- Carries a 16 L tank and closes the mist basin under it. Spills must drain away.
- Datum: the axis of a round lid that plugs the seat; x to the rear.
- Lid: 175.7 mm across, sealed by an O-ring on its side. A module 168 mm across must lift out through the opening.
- Four M6 countersunk screws at x = -116 and 139, y = ±117, onto 12 mm stops. Heads must not stand proud, as a foam mat covers them.
- Tank: 396 x 344 mm with 90 mm corners, centred at x = -26. It may vary by 2 mm a side. A rim 4 mm thick and 36 mm high will be welded round the seat's edge.
- The tank's outlet coupling hangs through at (-189, -12) and needs 40 mm. A drip tray lies below it.
- A hose plug with an 8 mm spigot is welded in at (-217, 10).
- Load: 185 N, spread. Liquid: oxidising disinfectant. Need: 500 a year.

A flat plate does this without a mould. PP resists the liquid and welds to the rim and the hose plug. The outline is laser-cut at 402 x 350 mm with 93 mm corners, so the tank has 3 mm of play a side against its 2 mm of variation.

The lid's opening is 176 mm. It passes the module, and its bore is finished on the mill because an O-ring seals on it. A 1 mm chamfer leads the ring in.

The outlet's hole is 50 mm, larger than the coupling needs, so spills run out round it to the tray. The screw holes are countersunk for flush heads.

At 8 mm thick the plate is strong enough. Taking 185 N over its length and 255 mm between screws, the moment is at most 3.7 N m. Across the lid's opening 174 mm of plate is left, which gives 2 MPa, low enough for PP under a lasting load. The stiffness comes from the rim. PP's modulus falls to about 400 MPa in time, and those 174 mm alone would then sag up to 8.5 mm between the screws. With the rim welded along both sides, the second moment of area rises from 7400 to 85,000 mm⁴ and the sag is 0.7 mm.

CAD program (CadQuery, mm):

```python
"""Tank seat. Top of the basin, and floor of the pan that the tank stands in. The atomiser lifts out through its middle; spills leave by the hole round the tank's outlet, over the drip tray. The lid's axis is at x = 11 here, so every x is 11 more than in the brief; z = 0 is the underside."""

import cadquery as cq

tube_x = 11
clear = {3: 3.4, 4: 4.5, 5: 5.5, 6: 6.6}  # ISO 273 clearance holes
sink = {4: 9.1, 6: 13.6}  # countersinks for ISO 10642 heads
basin_posts = [(x, y) for x in (-105, 150) for y in (-117, 117)]
seat_t = 8
lid_d = 176
lid_lead_in = 1
tank_x = -15
tank_l = 396
tank_w = 344
tank_r = 90
tank_play = 3  # a side; as moulded the tank varies by 1%, which is 2 a side
tank_outlet_at = (-178, -12)
seat_drain_d = 50
drain_at = (-100, 10)
hose_x = -206

seat_l, seat_w, seat_r = tank_l + 2 * tank_play, tank_w + 2 * tank_play, tank_r + tank_play

result = (
    cq.Workplane("XY")
    .box(seat_l, seat_w, seat_t, centered=(True, True, False))
    .edges("|Z")
    .fillet(seat_r)
    .translate((tank_x, 0, 0))
    .faces(">Z")
    .workplane(origin=(0, 0, seat_t))
    .pushPoints([(tube_x, 0)])
    .cskHole(lid_d, lid_d + 2 * lid_lead_in, 90)
    .pushPoints([tank_outlet_at])
    .hole(seat_drain_d)
    .pushPoints([(hose_x, drain_at[1])])
    .hole(8)
    .pushPoints(basin_posts)
    .cskHole(clear[6], sink[6], 90)
)
```
